Design the sliding piece that holds a hub motor in a robot's sprung drive. Datum: the wheel's axle, z up, in the plane of the two guide shafts.

The vertical shafts are 16 mm thick, at y = ±44, and run in ball bushings 28 mm across and 70 long. A spring on a 30 mm washer presses down round each shaft with up to 85 N, at z = 107. The axle is 17 mm thick with flats 14 apart, above and below; they run from 18 mm outboard to 16 inboard. A separate cap closes the seat from below with four M6 screws at x = ±10, y = ±17.

The robot's bottom plate lies between z = 15 and 19, with an opening of y = ±28. Rubber rings on it, up to z = 24 at the shafts, must stop the piece after 10 mm of droop.

The tyre brings 200 N, 49 mm outboard, and 20 N m of peak torque. Indoors, damp floors. 120 a year.

Bushing seats and axle seat must be true to each other, so I mill the piece from one block of 6061-T6, tumble it and anodise it, with the fits masked.

It is a T, 36 mm thick. The bar spans y = ±62 and leaves 4 mm of wall round the 28 mm seats. Each seat is 70 mm deep and ends on a 3 mm shoulder with a 20 mm hole for the shaft. The bushing ends flush with the top at z = 107, so the spring's washer keeps it down. The bar's underside lies at z = 34, 10 mm above the rubber rings.

The leg is 52 mm wide and passes the 56 mm opening with 2 mm a side. Its foot stops at z = 2, so the cap pulls on the axle before the two pieces meet. A groove 17.1 mm wide takes the upper flat, which carries the torque together with the lower one in the cap. The M6 threads are 16 mm deep, suited to aluminium.

The part in build123d (millimetres):

```python
"""Wheel carrier. Runs on two ball bushings and holds the hub motor by its flats; the origin is on the axle"""

from build123d import *

PITCH = {3: 0.5, 4: 0.7, 5: 0.8, 6: 1, 8: 1.25}
LEAD_IN = 0.5
AXLE_D = 17
AXLE_FLATS = 14
GUIDE_Y = 44
CARRIER_T, CARRIER_HALF, CARRIER_LEG, CARRIER_EDGE, CARRIER_Z = 36, 62, 26, 1, (2, 34, 107)  # foot, underside and top, over the axle
CLAMP_SCREWS = (10, 17)
CLAMP_TAP = 16
AXLE_PLAY = 0.1
BUSH_D = 28
BUSH_L = 70
BUSH_SHOULDER = 20
Z = Vector(0, 0, 1)
CUT, STANDING = Mode.SUBTRACT, (Align.CENTER, Align.CENTER, Align.MIN)


def at(point, way=Z, across=None):
    """A place at a point, with its z along way."""
    return Location(Plane(point, x_dir=across, z_dir=way))


def four(x, y, *rest):
    return [(x, y, *rest), (-x, y, *rest), (x, -y, *rest), (-x, -y, *rest)]


def span(size):
    return -size / 2, size / 2


def block(xs, ys, zs, mode=Mode.ADD):
    """A box between limits."""
    with Locations(tuple(sum(limits) / 2 for limits in (xs, ys, zs))):
        Box(*(abs(b - a) for a, b in (xs, ys, zs)), mode=mode)


def rounds(d, starts, way, length, mode=Mode.ADD):
    with Locations(*[at(p, way) for p in starts]):
        Cylinder(d / 2, length, align=STANDING, mode=mode)


def bores(d, starts, way, depth):
    rounds(d, starts, way, depth, CUT)


def tapped(d, starts, way, thread, drilled=None):
    """Blind tapped holes; the tap drill goes on to its point."""
    bores(d, starts, way, thread)
    core, drilled = d - PITCH[d], drilled or thread + 4 * PITCH[d]
    bores(core, starts, way, drilled)


def lead_ins(d, starts, way):
    with Locations(*[at(p, way) for p in starts]):
        Cone(d / 2 + LEAD_IN, d / 2, LEAD_IN, align=STANDING, mode=CUT)


def axle_seat(side):
    """Cuts the half of the axle's seat that lies above (1) or below (-1) it."""
    block(span(CARRIER_T), span(AXLE_D + AXLE_PLAY), (0, side * AXLE_FLATS / 2), CUT)


foot, under, top = CARRIER_Z
side = [(CARRIER_LEG, foot), (CARRIER_LEG, under), (CARRIER_HALF, under), (CARRIER_HALF, top)]
with BuildPart() as carrier:
    with BuildSketch(Plane.YZ):
        Polygon(*side, *[(-y, z) for y, z in reversed(side)], align=None)
    extrude(amount=CARRIER_T / 2, both=True)
    chamfer(carrier.edges().filter_by(Axis.Z), CARRIER_EDGE)
    axle_seat(1)
    seats = [(0, y, top) for y in span(2 * GUIDE_Y)]
    bores(BUSH_D, seats, -Z, BUSH_L)
    bores(BUSH_SHOULDER, seats, -Z, top - under)
    lead_ins(BUSH_D, seats, -Z)
    tapped(6, four(*CLAMP_SCREWS, foot), Z, CLAMP_TAP)

result = carrier.part
```
